- Mouth ring of a freeze dryer's cold pot. The pot hangs from it and a clear acrylic cover seals on it.
- Datum: the pot's vertical axis, z = 0 at the ring's underside; mm.
- Cover: flat rim, 236 inside and 258 outside, landing at z 17.5. Vacuum presses it down with 4.9 kN.
- Seal: silicone O-ring 240 x 5, to be squeezed 20%. It must stay in place when the cover is lifted.
- Pot wall: 220 inside, 223 outside, top edge at z 5.
- A loose plastic ring, 232 across, lies on top inside the cover; its 219.2 spigot enters the mouth by 5.
- Below: an insulating ring, with six M4 screws from underneath on radius 124, every 60° from 15°.
- Worktop: surface at z 13.2, hole 278, with a silicone joint 3 wide between.
- Down to -55 °C, meltwater, vacuum-tight.
- Make 300 a year.

Cold, meltwater and a vacuum-tight weld to the pot point to 304 steel. The ring is turned, with land and seal ledge cut in one chucking so that they stay parallel.

- The land is 4 mm high and the cord 5 mm. Under vacuum the cover stops on steel, which limits the squeeze to 20%.
- Cover and land overlap from radius 118 to 122.2 mm: 4,900 / (π x (122.2² - 118²)) = 1.5 MPa, little for acrylic.
- The land is undercut by 1.2 mm. The stretched O-ring springs in under its edge and stays there when the cover comes off.
- The six M4 holes are blind. Above their drill points 4 mm of steel remains under the seal, so they can't leak.
- A rebate of 223.4 mm, 5 mm deep, centres the pot wall for welding.
- The outside is 272 mm, which leaves the 3 mm joint. A 1 mm chamfer leads the spigot in.

The model, in OpenSCAD:

```openscad
// Trap flange.

$fn = 96;

POT_R = 110;
POT_T = 1.5;
FLANGE_R = 136;
FLANGE_H = 17.5;
REBATE = 5;
LAND_R = 122.5;
LAND_H = 4;
LAND_UNDERCUT = 1.2;  // the undercut keeps the ring down when the cover is lifted
FLANGE_BOLT_R = 124;
FLANGE_TAP = 7.2;
FLANGE_DRILL = 8.5;
BOLT_ANGLES = [15, 75, 135];
eps = 0.01;

LEDGE = FLANGE_H - LAND_H;
FLANGE_OUTSIDE = [
    [LAND_R - 0.3, FLANGE_H],
    [LAND_R, FLANGE_H - 0.3],
    [LAND_R - LAND_UNDERCUT, LEDGE],
    [FLANGE_R - 0.3, LEDGE],
    [FLANGE_R, LEDGE - 0.3],
    [FLANGE_R, 0]
];
FLANGE_INSIDE = [
    [POT_R + POT_T + 0.2, 0],
    [POT_R + POT_T + 0.2, REBATE],
    [POT_R, REBATE],
    [POT_R, FLANGE_H - 1],
    [POT_R + 1, FLANGE_H]
];

module tapped_hole(d, core, thread, depth) {
    rotate_extrude()
        polygon([
            [0, eps],
            [0, -depth - 0.3 * core],
            [core / 2, -depth],
            [core / 2, -thread],
            [d / 2, -thread],
            [d / 2, eps]
        ]);
}

module flange() {
    difference() {
        rotate_extrude($fn = 360)
            polygon(concat(FLANGE_OUTSIDE, FLANGE_INSIDE));
        for (half = [0, 180], a = BOLT_ANGLES)
            rotate([0, 0, a + half])
                translate([FLANGE_BOLT_R, 0, 0])
                    rotate([180, 0, 0])
                        tapped_hole(4, 3.3, FLANGE_TAP, FLANGE_DRILL);
    }
}

flange();
```
